A trigger valve in an air tool's grip needs a fixed sleeve that guides the stem and forms the seat. Depths are from its front face, which the trigger meets.
- Pocket: 13 mm bore to 24 mm deep, 11 mm bore from 25.3 mm on. Line air at 6.2 bar stands behind and must not leak forward.
- A 7.5 mm exhaust duct crosses the pocket at 11 mm and must stay open.
- A 5.5 mm duct crosses at 21 mm. Air may leave only by its upper half; the lower half opens to exhaust.
- The stem is 3.96 mm and moves 4 mm. Its head closes at 29.5 mm with a 1 mm O-ring, 5.6 mm across. A flat 1.2 mm off its axis, always present from 3 to 6 mm deep, is there to stop it turning.
- A screw with a 2.5 mm point comes in from the side at 16.5 mm, square to the upper duct.
- 1,000 a year.

Brass turns cleanly, slides well against a steel stem and doesn't rust in damp air, so the bush is turned from C360 bar.

The exhaust has to get past, so the outside is waisted to 7 mm over 7.5 mm. That leaves (13 − 7) × 7.5 = 45 mm² beside the waist, as much as the duct's 44 mm². The seal groove sits on the thinner rear end, at 26.5 mm, so its ring passes the duct mouths in the 13 mm bore without touching them.

Inside, a 4 mm bore guides the stem for 18 mm. It then opens to 4.9 mm for the air and ends in a short cone, on which the stem's O-ring lands. One 5 mm port faces upward; the plain side below closes the lower duct. A 2.6 mm blind hole takes the screw's point, which holds the bush and keeps the port upward. A 1.5 mm cross hole, 2 mm off the axis, takes a pin that bears on the stem's flat.

The part in CadQuery (millimetres):

```python
"""Valve bush."""

import cadquery as cq

SNUG = 0.02
VALVE_FACE = -35.5
VALVE_D = 13
POCKET_D = 11
VALVE_L = 24
FEED_AT = -14.5
BUSH_SCREW_AT = -19
BUSH_D = VALVE_D - SNUG
BUSH_PORT = 5
# Turned outlines as (diameter, z)
BUSH = [
    (BUSH_D, 0), (BUSH_D, 6.5),
    (7, 6.5), (7, 14),
    (BUSH_D, 14), (BUSH_D, VALVE_L),
    (POCKET_D - 0.1, VALVE_L), (POCKET_D - 0.1, VALVE_L + 2.5),
    (9.35, VALVE_L + 2.5), (9.35, VALVE_L + 3.9),
    (POCKET_D - 0.1, VALVE_L + 3.9), (POCKET_D - 0.1, VALVE_L + 5),
    (10.2, VALVE_L + 5.5),
]  # its ring passes clear of the ducts
BUSH_BORE = [(4, 0), (4, 18), (4.9, 18.3), (4.9, 28.5), (6.05, 29.5)]  # the valve's ring lands on the cone
DOG_D = 2.5
DOG_FLOOR = 4.7
STEM_PIN = 1.5
STEM_PIN_AT = (2, 4.5)

bush = (
    cq.Workplane("XZ")
    .polyline([(d / 2, z) for d, z in BUSH + BUSH_BORE[::-1]])
    .close()
    .revolve(360, (0, 0, 0), (0, 1, 0))
)

# Feed port, on the +Y side only
port = (
    cq.Workplane("XZ")
    .center(0, FEED_AT - VALVE_FACE)
    .circle(BUSH_PORT / 2)
    .extrude(-VALVE_D)
)

# Blind seat for the screw's dog
dog = (
    cq.Workplane("YZ")
    .workplane(offset=DOG_FLOOR)
    .center(0, BUSH_SCREW_AT - VALVE_FACE)
    .circle((DOG_D + 0.1) / 2)
    .extrude(VALVE_D)
)

# Stem pin, right across
pin = (
    cq.Workplane("XZ")
    .center(*STEM_PIN_AT)
    .circle(STEM_PIN / 2)
    .extrude(VALVE_D, both=True)
)

result = bush.cut(port).cut(dog).cut(pin)
```
